Four upright axles in each tile cutter carry the bearings that guide its head along the rail, so the yearly need is 8,000.

Measure from the middle of the stack. Four bearings with 8 mm bores and two washers fill a 32 mm gap between two aluminium lugs, whose outer faces are at +28 and −28 mm. On one side of the head the lugs have 8 mm holes. On the other they have 9 mm holes, and screws at ±22 mm push the axle sideways to take up play. A side push on the lever puts about 240 N on one stack. The axle must be removable by hand to change bearings. At the rear stacks its lower end also serves as a catch: 6 mm magnets in a swinging part come to rest 45.1 mm below the middle and must hold to it.

The magnets decide the material: it must be steel. At 8,000 a year, cold heading from C10C wire is worthwhile. One blow sizes and chamfers the pin, the grooves are rolled, and zinc keeps off rust.

The diameter is 7.95 mm throughout, so the pin slips by hand through bearings and lugs. Between supports 44 mm apart, 240 N gives a stress of about 55 MPa.

Two 7 mm grooves for standard E-clips lie 0.2 mm beyond the lugs' outer faces, where the pin isn't bent. The upper end stops 2 mm past its groove. The lower end runs on to 45 mm below the middle, which leaves 0.1 mm to the magnets, close enough to hold. Only the rear pins need this length, but one pin for all four places saves a second tool and can't be mixed up.

The part in CadQuery (millimetres):

```python
"""Stack pin."""

import cadquery as cq

GROOVE_D = 7
GROOVE_W = 0.95
PIN_END = 2
PIN_CHAMFER = 0.5
PIN_D = 8
PLAY = 0.05
LUG_TOP = 28
STACK_PIN_D, STACK_GROOVES = PIN_D - PLAY, (-LUG_TOP - 0.2 - GROOVE_W, LUG_TOP + 0.2)
STACK_PIN_ENDS = (-45, STACK_GROOVES[1] + GROOVE_W + PIN_END)


def grooved_pin(d, start, end, grooves):
    """A chamfered pin along z, with a clip's groove above each of the given heights."""
    pin = (
        cq.Workplane("XY", origin=(0, 0, start))
        .circle(d / 2)
        .extrude(end - start)
        .faces("<Z or >Z")
        .edges()
        .chamfer(PIN_CHAMFER)
    )
    for z in grooves:
        groove = (
            cq.Workplane("XY", origin=(0, 0, z))
            .circle(d)
            .circle(GROOVE_D / 2)
            .extrude(GROOVE_W)
        )
        pin = pin.cut(groove)
    return pin


result = grooved_pin(STACK_PIN_D, *STACK_PIN_ENDS, STACK_GROOVES)
```
